Above the rear bumper of a driverless farm carrier, workers need a ledge to rest a hand or a tool on, at least 250 mm wide and 45 mm deep. It mounts on the inner face of an upright steel strip; take as datum the middle of that face on the bumper's screw line. Two M5 screws pass at 100 mm to each side, a cable plug of 15 mm diameter passes through the datum, and the strip ends 15 mm above it. The ledge should lie 60 to 100 mm above the datum and stay behind the bumper's nose, 67 mm out; a switch box's bracket begins 189 mm to one side. A hand may press down with 250 N anywhere on it. The machine lives outdoors, and 150 are built a year.

One piece of 3.42 mm sheet, laser-cut with a single fold, makes both upright and ledge. The foot is 230 mm wide, to take the screws at ±100 mm, with a 17 mm hole for the plug. Above the strip it narrows to a neck of 114 mm.

The ledge lies 81 mm above the datum, is 300 mm wide and reaches 60 mm out, 7 mm short of the bumper's nose. Its ends overhang the neck by 93 mm, and that is the weak place. A hand on the corner gives 250 × 93 = 23 N·m on a section 52 mm deep, or 229 MPa. S235 would be at its yield point, so the piece is S355.

Rounded corners of 8 mm are kinder to hands. Four more 5.5 mm holes sit in the neck. It is powder-coated against the weather.

CAD program (FreeCAD, mm):

```python
"""Rear upright. Its z counts from the ground, so the brief's datum is at (0, 0, 603); the ledge reaches out toward -y."""

import math

import FreeCAD as App
import Part
from FreeCAD import Vector

PANEL = 3.42
BEND_R = 4
CLEAR = {3: 3.4, 4: 4.5, 5: 5.5, 6: 6.6, 8: 9, 10: 11, 12: 13.5}  # ISO 273 medium
UPSTAND_TOP = 618
BUMPER_Z = 603
UPRIGHT_SCREWS = (-100, 100)
PLUG_WAY = 17
UPRIGHT_HALF = 57
REAR_UPRIGHT_TOP = 684
UPRIGHT_FOOT = 584
WING_HALF, WING_DEPTH, WING_CORNER_R = 150, (8, 60), 8
SIDES = (1, -1)


def both_halves(corners):
    """An outline that is symmetric about x = 0, from its corners at +x."""
    return [*corners, *[(-x, z) for x, z in reversed(corners)]]


def edges_at(shape, points):
    """The edges along y whose centres are at points (x, z)."""
    return [
        e for e in shape.Edges
        if e.BoundBox.YLength > PANEL / 2
        and any(math.hypot(e.CenterOfMass.x - x, e.CenterOfMass.z - z) < 0.01 for x, z in points)
    ]


def holes(d, points):
    return [Part.makeCylinder(d / 2, PANEL, Vector(x, 0, z), Vector(0, 1, 0)) for x, z in points]


def mirrored(points):
    return [(side * a, b) for a, b in points for side in SIDES]


def make_plate(neck):
    corners = both_halves([(115, UPRIGHT_FOOT), (115, UPSTAND_TOP), (UPRIGHT_HALF, UPSTAND_TOP), (UPRIGHT_HALF, neck)])
    points = [Vector(x, 0, z) for x, z in corners]
    plate = Part.Face(Part.makePolygon(points + points[:1])).extrude(Vector(0, PANEL, 0))
    plate = plate.makeFillet(5, edges_at(plate, mirrored([(115, UPRIGHT_FOOT), (115, UPSTAND_TOP)])))
    return plate.makeFillet(4, edges_at(plate, mirrored([(UPRIGHT_HALF, UPSTAND_TOP)])))


def make_flange(neck, under):
    """The bend at the top of the plate and the flat part up to the wing."""
    def at(y, z):
        return Vector(-UPRIGHT_HALF, y, z)

    def on_bend(radius):
        return at(-BEND_R + radius * math.sqrt(0.5), neck + radius * math.sqrt(0.5))

    top, end = REAR_UPRIGHT_TOP, -WING_DEPTH[0]
    profile = Part.Wire([
        Part.LineSegment(at(0, neck), at(PANEL, neck)).toShape(),
        Part.Arc(at(PANEL, neck), on_bend(BEND_R + PANEL), at(-BEND_R, top)).toShape(),
        Part.LineSegment(at(-BEND_R, top), at(end, top)).toShape(),
        Part.LineSegment(at(end, top), at(end, under)).toShape(),
        Part.LineSegment(at(end, under), at(-BEND_R, under)).toShape(),
        Part.Arc(at(-BEND_R, under), on_bend(BEND_R), at(0, neck)).toShape(),
    ])
    return Part.Face(profile).extrude(Vector(2 * UPRIGHT_HALF, 0, 0))


def make_wing(under):
    wing = Part.makeBox(2 * WING_HALF, WING_DEPTH[1] - WING_DEPTH[0], PANEL, Vector(-WING_HALF, -WING_DEPTH[1], under))
    upright_edges = [e for e in wing.Edges if e.BoundBox.ZLength > PANEL / 2]
    return wing.makeFillet(WING_CORNER_R, upright_edges)


def make_rear_upright():
    neck, under = REAR_UPRIGHT_TOP - PANEL - BEND_R, REAR_UPRIGHT_TOP - PANEL
    part = make_plate(neck).multiFuse([make_flange(neck, under), make_wing(under)]).removeSplitter()
    cutters = holes(CLEAR[5], [(x, BUMPER_Z) for x in UPRIGHT_SCREWS] + mirrored([(8, 632), (8, 661)]))
    cutters += holes(PLUG_WAY, [(0, BUMPER_Z)])
    return part.cut(cutters)


result = make_rear_upright()
Part.show(result)
```
